Where a crossbar of 30 mm slotted profile meets an upright post of the same profile at 90 degrees, this piece ties the two from the inside of the corner, with one M6 screw into the middle slot of each. The bar has such a post and such a piece at each end. The bar carries a camera or a cable duct of under 1 kg, and someone may pull on it with 100 N at one end. On the post another bracket begins 37 mm below the corner; twelve are needed a year, outdoors.

A folded strip is all that this joint asks for. The legs are 36 mm, 1 mm short of the bracket on the post, and both are alike so that the piece fits either way round. At 26 mm wide it stays 2 mm inside each edge of the profile.

The holes sit 24 mm from the corner. That keeps an M6 button head, 10.5 mm across, well off the bend, and leaves 12 mm to the end of the leg.

A pull of 100 N at that distance bends the corner with 2.4 N m. In 3.04 mm sheet the section is 26 × 3.04² / 6 = 40 mm³, so 60 MPa; 5052-H32 yields at 193 and takes the 4 mm inner radius. It is laser-cut, bent once and left bare.

The part in build123d (millimetres):

```python
"""Corner angle, drawn upside down: the corner lies at the origin, the bar runs toward +x and the post, which goes down from the corner, toward +z."""

from build123d import *

FOIL = 0.91
THIN = 1.9
SHEET = 3.04
THICK = 4.76
BEND_R = {FOIL: 1, THIN: 2, SHEET: 4, THICK: 6}  # inner radius for each thickness
CLEAR = {3: 3.4, 4: 4.5, 5: 5.5, 6: 6.6, 8: 9}
ANGLE_LEG, ANGLE_HOLE, ANGLE_W = 36, 24, 26
X = Vector(1, 0, 0)
Z = Vector(0, 0, 1)


def pierce(d, points, along=Z, depth=15):
    """Holes through a wall, from depth before each point to depth behind it."""
    with Locations(*[Plane(Vector(p), z_dir=along) for p in points]):
        Cylinder(d / 2, 2 * depth, mode=Mode.SUBTRACT)


def outline(points, plane=Plane.XY, radii=()):
    """A polygon as a sketch; radii are (corner, radius)."""
    with BuildSketch(plane) as shape:
        Polygon(*points, align=None)
        for corner, r in radii:
            fillet(shape.vertices().sort_by_distance(Vector(corner))[0], r)
    return shape.sketch


def prism(points, plane, span, radii=(), mode=Mode.ADD):
    """A polygon, extruded between two heights above its plane."""
    extrude(outline(points, plane.offset(span[0]), radii), amount=span[1] - span[0], dir=plane.z_dir, mode=mode)


def beside(line, t):
    """The line that runs t to the left of this one."""
    line = [Vector(p) for p in line]
    left = [Z.cross(b - a).normalized() for a, b in zip(line, line[1:])]
    return [p + (m + n) * (t / (1 + m.dot(n))) for p, m, n in zip(line, left[:1] + left, left + left[-1:])]


def fold(face, t, plane, span, radii=None, mode=Mode.ADD):
    """Bent sheet: face is the line of one face in section, and the metal lies to its left."""
    face, back, bends = beside(face, 0), beside(face, t), []
    for k, r in enumerate(radii or [BEND_R[t]] * (len(face) - 2), 1):
        inner, outer = (back, face) if (face[k] - face[k - 1]).cross(face[k + 1] - face[k]).Z > 0 else (face, back)
        bends += [(inner[k], r), (outer[k], r + t)]
    prism([(p.X, p.Y) for p in face + back[::-1]], plane, span, bends, mode)


with BuildPart() as angle:
    fold([(0, ANGLE_LEG), (0, 0), (ANGLE_LEG, 0)], SHEET, Plane.XZ, (-ANGLE_W / 2, ANGLE_W / 2))
    pierce(CLEAR[6], [(ANGLE_HOLE, 0, 0)], Z, 5)
    pierce(CLEAR[6], [(0, 0, ANGLE_HOLE)], X, 5)

result = angle.part
```
